Design the fixed base of a robot's waist, 300 a year. Heights are from its underside, radii from the waist axis.

- Stand below: four M16 on a 240 mm square; two 10 mm dowels 277 mm apart on a diagonal, with up to 1 mm of error. A 120 mm hole gives access from below.
- Reducer output: 112 mm pilot, face at 105 mm, nine M10 on an 84 mm circle, in three groups of three: 28° between neighbours, the middle ones 60°, 180° and 300° from the rear.
- Turning flange: 256 mm across, from 185 mm up; its V-ring runs on a face at 189 mm.
- A cable hose rolls round the axis in a tray of radius 89 to 129 mm, 112 mm high. Its moving holder sweeps to radius 126 mm above 140 mm.
- Connector plate: 184 x 146 mm, upright, 198 mm behind the axis.
- Stop post: 44 mm sleeve at radius 168 mm, reaching down to 168 mm, and the post's collar to 165 mm; up to 31 kN. At the waist's zero it stands 33° clockwise from the rear, seen from above; it stops the waist 167° either way.

The shoulder tilts the base with 1,029 N m. Expect oil mist.

A ring-shaped room for the hose, a column in its middle and a connector box would take many welded pieces. One ductile iron sand casting forms them with three cores, and at 300 a year a pattern pays where a die wouldn't.

The column carries the reducer. It is hollow and open below, so the nine screws go in from below and can still be reached through the stand's hole. Its top is 22 mm thick and its wall about 12 mm; the drum's wall is about 11 mm. Above the tray the drum is bored to 261 mm, which leaves the hose holder 4.5 mm.

The stop lug is 30 mm wide and runs out into the drum on a rib with 16 mm blends. I estimate 190 MPa there at 31 kN, against a yield of 320; grey iron would risk cracking.

One dowel has a reamed hole. The other has a slot that points at the first and takes up the spacing error. The underside is relieved by 8 mm, so only the four feet are milled to meet the stand. Paint covers the cast surfaces. The feet with their dowel hole and slot, the reducer's seat, the seats of its screws and of the bolts, the V-ring's face and the earth screw's seat are masked and stay bare.

The model, in CadQuery:

```python
"""Base."""

import math
import cadquery as cq

MARK_W, MARK_DEPTH = 6, 4  # zero marks: a notch on each side of a joint; a 6 mm key enters both only at the axis's zero
STOCK = 3
LEAD_IN = 0.6
SLIP = 0.03  # play of the second dowel across its slot
PITCH = {3: 0.5, 4: 0.7, 5: 0.8, 6: 1, 8: 1.25, 10: 1.5, 12: 1.75, 16: 2}
CLEAR = {3: 3.4, 4: 4.5, 5: 5.5, 6: 6.6, 8: 9, 10: 11, 12: 13.5, 16: 18}
TAP_DRILL = {3: 2.5, 4: 3.3, 5: 4.2, 6: 5, 8: 6.8, 10: 8.5, 12: 10.2, 16: 14}
LARGE_FACE, LARGE_CARRIER, LARGE_OUT_PCD, LARGE_OUT_SCREW = 42, 112, 84, 10
CRANKS = 3
OUT_SPREAD = 28
CARRIER_PILOT = 4
BASE_R, BASE_H, BASE_WALL, BASE_RELIEF, BASE_FLOOR = 148, 195, 11, 8, 20
BAND_R, BAND_H = 144, 28  # a band under the seam, stepped in from the wall
BOLT_SQUARE, FOOT_R, FOOT_H, DOWEL_SQUARE = 240, 28, 22, 196
BASE_DOWEL_D, BASE_DOWEL_DEPTH, BASE_DOWEL_FLOAT = 10, 10.5, 1  # one dowel places the base in a reamed hole; the other clocks it in a slot that points at the first
BOX_END, BOX_HALF, BOX_H, BOX_FLANGE = 198, 96, 160, 14
BOX_MOUTH = (150, 110)
BOX_ROOM = (164, 126)
BOX_SCREW_FRAME = (172, 132)
COLUMN_R, COLUMN_TOP_T = 68, 22
LUG_W, LUG_H, LUG_OUT, STOP_R, STOP_ANGLE = 30, 40, 184, 168, -33
LUG_RIB_H, LUG_BLEND = 80, 16  # under the J1 stop's lug a rib runs out into the wall; the radius at their roots
SEAM = 2
V_RING_W = 8
V_RING_GAP = 2.5
V_RING_SEAT = 276
EARTH_X, EARTH_Z, EARTH_BOSS = 78, 72, 16  # on the column, behind the connector plate
LOOP_R = 106
HOLDER_SCREWS = 16
FIXED_END = 20
TRAY_SCREW = 290
GUIDE_Z = 136
ADAPTER_H = 50
ADAPTER_D = 256
ADAPTER_PCD = 216
TURRET_Z = BASE_H + SEAM
COLUMN_Z = TURRET_Z - ADAPTER_H - LARGE_FACE


def polar(radius, angle):
    return radius * math.cos(math.radians(angle)), radius * math.sin(math.radians(angle))


def ring_of(pcd, count, start=0.0):
    return [polar(pcd / 2, start + 360 * k / count) for k in range(count)]


def corners(length, width):
    return [(i * length / 2, j * width / 2) for i, j in ((1, 1), (-1, 1), (-1, -1), (1, -1))]


def level(z):
    return cq.Workplane("XY", origin=(0, 0, z))


def turned(profile):
    """Revolves a profile of radius and height about z; a third number rounds that corner."""
    points = [p[:2] for p in profile]
    sketch = cq.Sketch().polygon([*points, points[0]])
    for x, y, radius in [p for p in profile if len(p) > 2]:
        sketch = sketch.reset().vertices(cq.selectors.NearestToPointSelector((x, y, 0))).fillet(radius)
    return cq.Workplane("XZ").placeSketch(sketch.reset()).revolve(360, (0, 0, 0), (0, 1, 0))


def beside(angle, way, points):
    """Points that are given along a radial line and off it, to its left (way 1) or its right."""
    (c, s) = polar(1, angle)
    return [(r * c - way * t * s, r * s + way * t * c) for r, t in points]


def drilled(z, spots, d, depth):
    """Cylinders that stand on a level, or hang from it if the depth is negative."""
    return level(z).pushPoints(spots).circle(d / 2).extrude(depth)


def holder_spots(angle):
    return beside(angle, 1, [(LOOP_R, k * HOLDER_SCREWS / 2) for k in (1, -1)])


BOX_Z = (BOX_H + BASE_RELIEF) / 2
BOX_FACE = cq.Workplane("YZ", origin=(BOX_END, 0, BOX_Z))
BOX_SCREWS = [*corners(BOX_SCREW_FRAME[0], BOX_MOUTH[1]), *ring_of(BOX_SCREW_FRAME[0], 2), *ring_of(BOX_SCREW_FRAME[1], 2, 90)]
EARTH_FACE, LEDGE_R = cq.Workplane("YZ", origin=(EARTH_X, 0, EARTH_Z)), ADAPTER_D / 2 + V_RING_GAP
TRAY_SPOTS = [*holder_spots(FIXED_END), polar(LOOP_R, TRAY_SCREW)]
BASE_BOLTS, BASE_DOWELS = corners(BOLT_SQUARE, BOLT_SQUARE), corners(DOWEL_SQUARE, DOWEL_SQUARE)[::2]
OUT_SPOTS = [polar(LARGE_OUT_PCD / 2, 360 * k / CRANKS + 180 / CRANKS + j * OUT_SPREAD) for k in range(CRANKS) for j in (-1, 0, 1)]


def waist_lug():
    """The lug that the J1 stop meets, on its rib"""
    top, knee, wall = BASE_H + STOCK, BASE_H - LUG_H, BAND_R - 1
    lug = (
        cq.Workplane("XY")
        .circle(wall)
        .extrude(top)
        .union(cq.Workplane("XY").box(LUG_OUT, LUG_W, top, centered=(False, True, False)))
    )
    lug = lug.edges("|Z").edges(">X").fillet(4)
    lug = lug.edges("|Z").edges(cq.selectors.BoxSelector((wall / 2, -LUG_W, 0), (wall, LUG_W, top))).fillet(LUG_BLEND)
    lug = lug.rotate((0, 0, 0), (0, 0, 1), STOP_ANGLE + 180)
    return lug.intersect(
        turned([(0, knee - LUG_RIB_H), (BAND_R, knee - LUG_RIB_H), (LUG_OUT + 2, knee), (LUG_OUT + 2, top), (0, top)])
    )


def feet(height):
    return (
        level(BASE_RELIEF)
        .polarArray((BOLT_SQUARE + DOWEL_SQUARE - 10) / math.sqrt(8), 45, 360, 4)
        .slot2D((BOLT_SQUARE - DOWEL_SQUARE + 10) / math.sqrt(2) + 2 * FOOT_R, 2 * FOOT_R)
        .extrude(height, taper=5)
    )


def at_foot_root(edge):
    """The edges where the top of a foot meets the wall or the connector box."""
    c = edge.Center()
    return abs(c.z - FOOT_H - 2) < 0.1 and (math.hypot(c.x, c.y) < BASE_R + 2 or (c.x > 0 and abs(c.y) < BOX_HALF + 1))


def base_skin():
    top = BASE_H + STOCK
    box = (
        cq.Workplane("YZ")
        .polyline([(-BOX_HALF, BASE_RELIEF), (BOX_HALF, BASE_RELIEF), (BOX_HALF - 3, BOX_H), (3 - BOX_HALF, BOX_H)])
        .close()
        .extrude(BOX_END)
        .edges("|X")
        .edges(">Z")
        .fillet(8)
    )
    skin = turned([(0, BASE_RELIEF), (BASE_R, BASE_RELIEF), (BASE_R - 2.9, BASE_H - BAND_H), (BAND_R, BASE_H - BAND_H), (BAND_R - 0.6, top), (0, top)])
    skin = (
        skin.union(box)
        .edges(cq.selectors.BoxSelector((100, -100, 2 * BASE_RELIEF), (150, 100, BOX_H + 1)))
        .fillet(5)
    )
    skin = skin.union(feet(FOOT_H + 2 - BASE_RELIEF)).edges().filter(at_foot_root).fillet(3)
    return skin.union(feet(-BASE_RELIEF)).union(waist_lug())


def base_room():
    """The ring round the column, where the leads loop, and the connector box."""
    top, r, column = BASE_H + STOCK, BASE_R - BASE_WALL, COLUMN_Z + CARRIER_PILOT + STOCK
    box = (
        cq.Workplane("YZ", origin=(BOX_END - BOX_FLANGE, 0, BOX_Z))
        .rect(*BOX_ROOM)
        .extrude(-88)
        .edges("|X")
        .fillet(12)
        .faces(">X")
        .edges()
        .fillet(4)
    )
    mouth = (
        cq.Workplane("YZ", origin=(BOX_END + STOCK, 0, BOX_Z))
        .rect(*BOX_MOUTH)
        .extrude(-STOCK - BOX_FLANGE - 2)
        .edges("|X")
        .fillet(8)
    )
    boss = cq.Solid.makeCone(EARTH_BOSS / 2 + 1, EARTH_BOSS / 2, 14, cq.Vector(EARTH_X - 12, 0, EARTH_Z), cq.Vector(1, 0, 0))
    room = turned([(0, column), (COLUMN_R, column), (COLUMN_R + 10, BASE_FLOOR, 10), (r, BASE_FLOOR, 6), (r - 2, GUIDE_Z - 4, 4), (LEDGE_R - STOCK, GUIDE_Z + 6), (LEDGE_R - STOCK, top), (0, top)])
    return room.cut(cq.Workplane(obj=boss)).union(box).union(mouth)


def column_room():
    ceiling = COLUMN_Z - COLUMN_TOP_T - STOCK
    return turned([(0, BASE_RELIEF), (COLUMN_R - 1, BASE_RELIEF), (COLUMN_R - 9, ceiling, 6), (0, ceiling)])


base = base_skin().cut(base_room()).cut(column_room())

# milled flats: rim, V-ring's face, column, seat of the carrier screws, earth seat
column_top, ring_z = COLUMN_Z + CARRIER_PILOT, TURRET_Z - V_RING_W
base = (
    base.cut(level(BASE_H).circle(STOP_R + 25).extrude(3 * STOCK))
    .cut(level(ring_z).circle(V_RING_SEAT / 2).extrude(3 * STOCK))
    .cut(level(column_top).circle(COLUMN_R + 3).extrude(3 * STOCK))
    .cut(level(COLUMN_Z - COLUMN_TOP_T).circle(LARGE_OUT_PCD / 2 + 10).extrude(-3 * STOCK))
    .cut(cq.Workplane("YZ", origin=(EARTH_X, 0, EARTH_Z)).rect(EARTH_BOSS + 2, EARTH_BOSS + 2).extrude(3 * STOCK))
)

# J1 carrier pilot and hose guide
pilot_r = LARGE_CARRIER / 2
base = base.cut(
    turned([(0, COLUMN_Z), (pilot_r, COLUMN_Z), (pilot_r, column_top - LEAD_IN), (pilot_r + LEAD_IN, column_top), (0, column_top)])
).cut(
    turned([(0, GUIDE_Z), (LEDGE_R, GUIDE_Z), (LEDGE_R, ring_z - LEAD_IN), (LEDGE_R + LEAD_IN, ring_z), (0, ring_z)])
)

# J1 zero mark
mark_in, mark_out = V_RING_SEAT / 2 - 2, BASE_R + 1
base = base.cut(level(BASE_H).center(0, (mark_in + mark_out) / 2).rect(MARK_W, mark_out - mark_in).extrude(-MARK_DEPTH))

# dowel and dowel slot
slot_w = BASE_DOWEL_D + SLIP
base = (
    base.cut(drilled(0, BASE_DOWELS[:1], BASE_DOWEL_D, BASE_DOWEL_DEPTH))
    .cut(drilled(0, BASE_DOWELS[:1], BASE_DOWEL_D - 0.2, BASE_DOWEL_DEPTH + 1))
    .cut(level(0).center(*BASE_DOWELS[1]).slot2D(2 * BASE_DOWEL_FLOAT + slot_w, slot_w, 45).extrude(BASE_DOWEL_DEPTH))
)

# tooling holes, tray screws, J1 carrier screws, bolt holes and their seats
base = (
    base.cut(drilled(BASE_RELIEF, ring_of(ADAPTER_PCD, 4), 10, BASE_FLOOR - BASE_RELIEF + 2))
    .cut(drilled(BASE_RELIEF, TRAY_SPOTS, 5, BASE_FLOOR - BASE_RELIEF + 2))
    .cut(drilled(COLUMN_Z, OUT_SPOTS, CLEAR[LARGE_OUT_SCREW], -(COLUMN_TOP_T + STOCK + 1)))
    .cut(drilled(FOOT_H + 2, BASE_BOLTS, CLEAR[16], -(FOOT_H + 2.5)))
    .cut(drilled(FOOT_H, BASE_BOLTS, 32, 2 + STOCK))
)

# J1 grease drain: under the reducer, reached through the pedestal
base = base.cut(drilled(COLUMN_Z - COLUMN_TOP_T, [(0, 0)], 10, COLUMN_TOP_T + 3))

# connector plate screws and earth screw; blind holes go on under the thread
base = base.copyWorkplane(BOX_FACE).pushPoints(BOX_SCREWS).cboreHole(TAP_DRILL[5], 5, 10, 10 + 2 * PITCH[5])
base = base.copyWorkplane(EARTH_FACE).pushPoints([(0, 0)]).cboreHole(TAP_DRILL[5], 5, 10, 10 + 2 * PITCH[5])

result = base
```
